Cold mix in a round tank must be kept moving, down to the last litres. A hub above the mix turns at 30 rpm and carries two of these parts, opposite each other. That makes 600 a year.

Datum: the hub's lower face and its axis.

- The hub is 16 mm across, 24 mm tall, stainless steel 304.
- Below it, a standpipe of 22 mm surrounds the axis all the way down.
- The tank's wall comes within 76 mm of the axis. The highest floor under the sweep lies 219 mm below the datum.
- The mix surface is at least 12 mm below the datum.
- Drag is up to 5 N at the lower end.
- Food contact. It lifts out with the hub for washing.

The part has to go out over the standpipe, down beside it and out again along the floor. One 6 mm rod with two bends does that and has no corners to scrub.

It leaves the hub 5 mm above the datum, turns down at 30 mm radius, which keeps 16 mm from the standpipe, and ends in a foot that reaches 60 mm. The foot's underside is at 213 mm, about 6 mm over the highest floor, so it stirs nearly to the end. Both bends have 12 mm radius, twice the rod.

With 5 N at the foot the upright sees 5 x 215 / 21.2 = 51 MPa. It would start to bend at about 20 N. 304 rod welds to the hub.

The part in OpenSCAD (millimetres):

```openscad
/* Paddle. */

$fn = 96;
eps = 0.01;

COUPLING_D = 16;
PADDLE_D = 6;
PADDLE = [[COUPLING_D / 2, 0, 5], [30, 0, 5], [30, 0, -210], [60, 0, -210]];
BEND_R = 2 * PADDLE_D;

// Quarter bend about the origin, from +x to +z
module bend(d, r) {
    rotate([90, 0, 0])
        rotate_extrude(angle = 90)
            translate([r, 0])
                circle(d = d);
}

module pipe(points, d, r) {
    // Upper arm
    translate(points[0])
        rotate([0, 90, 0])
            cylinder(d = d, h = points[1].x - points[0].x - r + eps);

    translate(points[1] + [-r, 0, -r])
        bend(d, r);

    // Upright
    translate(points[2] + [0, 0, r - eps])
        cylinder(d = d, h = points[1].z - points[2].z - 2 * r + 2 * eps);

    translate(points[2] + [r, 0, r])
        rotate([0, 180, 0])
            bend(d, r);

    // Lower arm
    translate(points[3])
        rotate([0, -90, 0])
            cylinder(d = d, h = points[3].x - points[2].x - r + eps);
}

pipe(PADDLE, PADDLE_D, BEND_R);
```
